Six microphones listen through small holes in a robot's helmet. Sound must reach each one only through its own hole, or the robot cannot tell where a voice comes from. I want a seal between the microphone board and the helmet.

The board is 60 mm across. Its microphones, 4 × 3 mm and 1.4 mm tall, are evenly spaced 22 mm from the centre. Two M3 screw heads, 5.7 mm across, lie 10 mm either side of the centre, on a line that runs midway between neighbouring microphones, 30° from each. The helmet is domed: its inside is about 6 mm above the board in the middle, 4.0 to 4.3 at the microphones, and 2.3 to 3.2 at the board's edge.

The helmet comes off for service and goes back on the same seal. 200 a year.

A domed gap from 2.3 to 6 mm needs something soft and thick, so I cut one disc from closed-cell foam sheet with adhesive on it. The adhesive keeps it on the board when the helmet is lifted.

It is 6 mm thick. At the microphones the helmet presses it to about 4 mm, a squeeze of a third, which seals round every port. In the middle it hardly touches, and nothing there needs sealing.

Each microphone has its own 5.6 mm hole. The body's diagonal is 5.0 mm, so it fits without the foam lying on it. Neighbouring holes are 22 mm apart, which leaves 16 mm of foam between cells. Two 7 mm holes clear the screw heads. The outside is 56 mm, 2 mm inside the board's edge.

The part in CadQuery (millimetres):

```python
"""Microphone gasket. Closed-cell foam on the microphone ring; the helmet squeezes it by about a third round each port."""

import math
import cadquery as cq


def pairs(*points):
    return [(s * x, y) for x, y in points for s in (1, -1)]


def circle(r, count, start=0):
    return [(r * math.cos(a), r * math.sin(a)) for a in (math.radians(start + k * 360 / count) for k in range(count))]


MICS = circle(22, 6, 30)
MIC_HOLES = pairs((10, 0))
MIC_GASKET = (56, 6)

outside, thickness = MIC_GASKET
result = (
    cq.Workplane("XY")
    .circle(outside / 2)
    .pushPoints(MICS)
    .circle(5.6 / 2)
    .pushPoints(MIC_HOLES)
    .circle(7 / 2)
    .extrude(thickness)
)
```
